This piece joins the shaft of a grapple's rotator to the cage below. All heights are from the cage's top face.
- Shaft: a 1:10 cone, 62.95 mm in diameter at height 79 and 57.35 mm at height 23, then an M55×2 stub with a ring nut 75 mm across and 15 mm high, fitted from below.
- A key 18 mm wide and 50 mm long, centred at height 49, stands 4 mm proud of the cone. It needs holding down.
- Cage: a 111 mm opening and six 17.5 mm holes for M16 on a 173 mm circle, with the nuts on top, within reach of a socket while the rotator is off.
- The rotator's body turns 80 mm above the cage.
- Load: 60 kN hanging, 1,780 Nm either way.
- It must come off the cone after years outdoors.
- 50 a year are needed.

Everything but the bolts and the key is round, so the link is turned from a C45 slug, with the cone cut in the bore. It stands 79 mm high, 1 mm under the rotator's body.

I estimate that the cone, drawn up with 600 Nm on the nut, holds 1,200 Nm by friction. The key takes the other 580 Nm: 19 kN on 4 × 23 mm beside the screw hole, or 210 MPa, which C45 bears. Its way is broached.

A 92 mm recess below takes the ring nut with room for its spanner. The flange is 214 mm across and 34 mm thick. Above it the hub is 184 mm wide, which would block the nuts, so six scallops of 19 mm radius are milled down to the flange for a socket.

Two flats carry the service points. An M20 screw in one holds the key down. Behind an M30×1.5 plug in the other, a 10 mm way leads releasing oil to the cone.

The model, in build123d:

```python
"""Lower link. From the face that lies on the cage; the plug lies along x. Drawn up with 600 N m, the cone holds 1200 N m by friction, and the key the rest."""

import math
from build123d import *

TOP_Z = 1356
FLANGE_PCD, FLANGE_HOLE, FLANGE_BOLTS = 173, 17.5, 6  # rotator flange for six M16
RING_Z = 1502
JOURNAL_D = 63
JOURNAL_PLAY = 0.05
LINK_D, LINK_FLANGE_H, LINK_HUB, LINK_NECK, LINK_FLAT = 214, 34, (184, 73), (92, 79), 90
LINK_PILOT, LINK_RECESS, LINK_SCALLOP_R = (109, 4), (92, 22), 19
LINK_BOLT_ANGLES = [360 / FLANGE_BOLTS * (k + 0.5) for k in range(FLANGE_BOLTS)]
TAPER = 1 / 10
SEAT_TOP = TOP_Z + LINK_NECK[1] - RING_Z
SEAT_END = TOP_Z + LINK_RECESS[1] + 1 - RING_Z
LOCK_LEVEL, KEY_ANGLE = 44, 240  # height of clamp screw and plug in the link; the screw's angle from the plug
KEY = (18, 11, 50)
KEY_HUB = 34.4
CLAMP_THREAD, CLAMP_RELIEF = (20, 2.5), (21, 26)
PLUG_THREAD, RELEASE_WAY = (30, 1.5, 19), 10  # behind the plug, releasing oil is let in to the cone
PLUG_DRILLED = PLUG_THREAD[2] + 4
LOW = (Align.CENTER, Align.CENTER, Align.MIN)
UP = (0, 0, 1)


def polar(r, angle, centre=(0, 0)):
    return (centre[0] + r * math.cos(math.radians(angle)), centre[1] + r * math.sin(math.radians(angle)))


def turned(outline, bore=None, mode=Mode.ADD):
    """Revolves an outline of (diameter, z) about z, solid or with a bore that runs the same way."""
    inside = bore or [(0, outline[0][1]), (0, outline[-1][1])]
    with BuildSketch(Plane.XZ) as half:
        Polygon(*[(d / 2, z) for d, z in outline + inside[::-1]], align=None)
    revolve(half.sketch, Axis.Z, mode=mode)


def plain(d, z0, z1, lead):
    """A diameter with a chamfer at both ends; a bore takes a negative one."""
    return [(d - 2 * lead, z0), (d, z0 + abs(lead)), (d, z1 - abs(lead)), (d - 2 * lead, z1)]


def drilled(d, depth, at, along, pointed=False, point=118):
    with Locations(Plane(at, z_dir=along)):
        Cylinder(d / 2, depth, align=LOW, mode=Mode.SUBTRACT)
        if pointed:
            with Locations((0, 0, depth)):
                Cone(d / 2, 0, d / 2 / math.tan(math.radians(point / 2)), align=LOW, mode=Mode.SUBTRACT)


def radial(r, angle, z):
    """The place and the direction of a hole that runs toward the z axis."""
    return (*polar(r, angle), z), (*polar(-1, angle), 0)


JOURNAL = JOURNAL_D - JOURNAL_PLAY


def cone_at(z):
    """The diameter of the shaft's cone at height z, which here counts from RING_Z, 146 above the cage's top face."""
    return JOURNAL - TAPER * (SEAT_TOP - z)


LINK_OUTLINE = [(LINK_PILOT[0] - 2, -LINK_PILOT[1]), (LINK_PILOT[0], 1 - LINK_PILOT[1]), (LINK_PILOT[0], 0), *plain(LINK_D, 0, LINK_FLANGE_H, 1), (LINK_HUB[0], LINK_FLANGE_H),
                (LINK_HUB[0], LINK_HUB[1] - 1), (LINK_HUB[0] - 2, LINK_HUB[1]), (LINK_NECK[0], LINK_HUB[1]), LINK_NECK]
LINK_BORE = [(LINK_RECESS[0], -LINK_PILOT[1]), LINK_RECESS, (cone_at(SEAT_END - 1), LINK_RECESS[1]), (cone_at(SEAT_TOP - 0.5), LINK_NECK[1] - 0.5), (JOURNAL + 1, LINK_NECK[1])]

with BuildPart() as link:
    turned(LINK_OUTLINE, LINK_BORE)
    for angle in LINK_BOLT_ANGLES:
        drilled(FLANGE_HOLE, LINK_FLANGE_H, (*polar(FLANGE_PCD / 2, angle), 0), UP)
        drilled(2 * LINK_SCALLOP_R, LINK_HUB[1], (*polar(FLANGE_PCD / 2, angle), LINK_FLANGE_H), UP)  # open at the top for the cutter
    for angle in (0, KEY_ANGLE):
        with Locations(Rot(0, 0, angle) * Pos(LINK_FLAT, 0, 0)):
            Box(LINK_D, LINK_D, LINK_D, align=(Align.MIN, Align.CENTER, Align.CENTER), mode=Mode.SUBTRACT)
    with Locations(Rot(0, 0, KEY_ANGLE)):
        Box(KEY_HUB, KEY[0], LINK_D, align=(Align.MIN, Align.CENTER, Align.CENTER), mode=Mode.SUBTRACT)
    drilled(CLAMP_THREAD[0], LINK_FLAT, *radial(LINK_FLAT, KEY_ANGLE, LOCK_LEVEL))
    drilled(*CLAMP_RELIEF, *radial(LINK_FLAT, KEY_ANGLE, LOCK_LEVEL))
    drilled(PLUG_THREAD[0], PLUG_THREAD[2], *radial(LINK_FLAT, 0, LOCK_LEVEL))
    drilled(PLUG_THREAD[0] - PLUG_THREAD[1], PLUG_DRILLED, *radial(LINK_FLAT, 0, LOCK_LEVEL))
    drilled(RELEASE_WAY, LINK_FLAT, *radial(LINK_FLAT, 0, LOCK_LEVEL))

result = link.part
```
